Two cutter motors of a robotic mower hang on one plate that rises and falls with the cutting height. From the plate's centre, seen from the mower's front, their axes lie 125 mm to the right and 35 mm back, and 125 mm to the left and 35 mm forward; each has a 118 mm flange on top, a 36 mm nose that goes through, four M5 screws on a 106 mm circle, at 45° to the direction of travel, and four M4 screw heads under its flange on the same circle, each 25° clockwise of an M5 screw seen from above. A lifting mast, 90 mm wide and reaching from 29 mm ahead of the centre to 53 mm behind, is welded on top and may pull with 1,000 N while one motor's side is stuck; a blade guard, with the stub of its moulding sprue at the plate's centre, is screwed on below, and the end of a 12 mm lead screw can enter from above 30 to 36 mm behind the centre. The yearly need is 4,000, for wet grass.

The stuck case sets the thickness. With 1,000 N at one motor's axis, about 83 mm from the mast, the plate bends with 83 N m. At 128 mm width, 5 mm of S235 sees 156 MPa; 4 mm would see 243 and yield. The 5 mm also gives the M5 screws six turns of thread, so the motors need no nuts.

The outline is a 406 × 128 mm oblong with round ends, turned 15.6° to lie along the line between the motors. The mast's rear corner sets its width and lands just inside the edge. The length reaches past the flanges to the outermost of six M4 threads for the guard.

Laser cutting makes the plain openings in one go: 36.5 mm for the noses, 9 mm to clear the screw heads and 20 mm for the lead screw's end. A small hole in the middle clears the guard's moulding sprue. The threaded holes are drilled and tapped afterwards, and plugged for the powder coat, which follows once the mast is welded on. That coat, 0.06 to 0.1 mm thick, takes up to 0.2 mm off each opening, which is all the play that a 36 mm nose would have in 36.2 mm. In 36.5 mm it keeps at least 0.3 mm, so the motors go in after coating.

CAD program (FreeCAD, mm):

```python
"""Carrier plate. Its top face is z = 0 and its centre lies at x = 0, y = 9; +y points to the mower's back."""

import math
import FreeCAD as App
import Part
from FreeCAD import Vector

SIDES = (-1, 1)
CARRIER_T = 5
CARRIER_SIZE = (406, 128)
SCREW_Y = 45
NUT_SWAY = 7
CUTTER_X, CUTTER_Y, STAGGER = 125, 9, 35  # the swaths overlap by 4.6; the blades' tips stay 5 apart
CUTTERS = [(s * CUTTER_X, CUTTER_Y + s * STAGGER) for s in SIDES]
CUTTER_ANGLE = math.degrees(math.atan2(STAGGER, CUTTER_X))
MOTOR_PCD = 106
MOTOR_PILOT_D = 36
GUARD_SCREWS = [(s * along, s * across) for along, across in ((60, 48), (60, -48), (195, 0)) for s in SIDES]
GUARD_SPRUE_RELIEF = 8


def polar(r, angle):
    return r * math.cos(math.radians(angle)), r * math.sin(math.radians(angle))


def on_cutter_line(along, across):
    (x, y), (u, v) = polar(along, CUTTER_ANGLE), polar(across, CUTTER_ANGLE + 90)
    return x + u, CUTTER_Y + y + v


MOTOR_SCREWS = [polar(MOTOR_PCD / 2, 45 + 90 * k) for k in range(4)]
TIE_SCREWS = [polar(MOTOR_PCD / 2, 20 + 90 * k) for k in range(4)]


def hole(x, y, r):
    return Part.makeCylinder(r, CARRIER_T, Vector(x, y, -CARRIER_T))


length, width = CARRIER_SIZE
end_r = width / 2
straight = length / 2 - end_r
a, b, c, d, e, f = [
    Vector(*on_cutter_line(along, across), -CARRIER_T)
    for along, across in (
        (-straight, -end_r),
        (straight, -end_r),
        (length / 2, 0),
        (straight, end_r),
        (-straight, end_r),
        (-length / 2, 0),
    )
]
outline = Part.Wire([
    Part.LineSegment(a, b).toShape(),
    Part.Arc(b, c, d).toShape(),
    Part.LineSegment(d, e).toShape(),
    Part.Arc(e, f, a).toShape(),
])
plate = Part.Face(outline).extrude(Vector(0, 0, CARRIER_T))

holes = []
for places, d in (([(0, 0)], MOTOR_PILOT_D + 0.5), (MOTOR_SCREWS, 5), (TIE_SCREWS, 9)):  # the powder coat takes up to 0.2 off the nose holes
    holes += [hole(x + u, y + v, d / 2) for x, y in CUTTERS for u, v in places]
holes += [hole(*on_cutter_line(*p), 2) for p in GUARD_SCREWS]
holes.append(hole(0, SCREW_Y - NUT_SWAY / 2 + 0.5, 10))  # the lead screw's end dips in
holes.append(hole(0, CUTTER_Y, GUARD_SPRUE_RELIEF / 2))

result = plate.cut(holes)
Part.show(result)
```
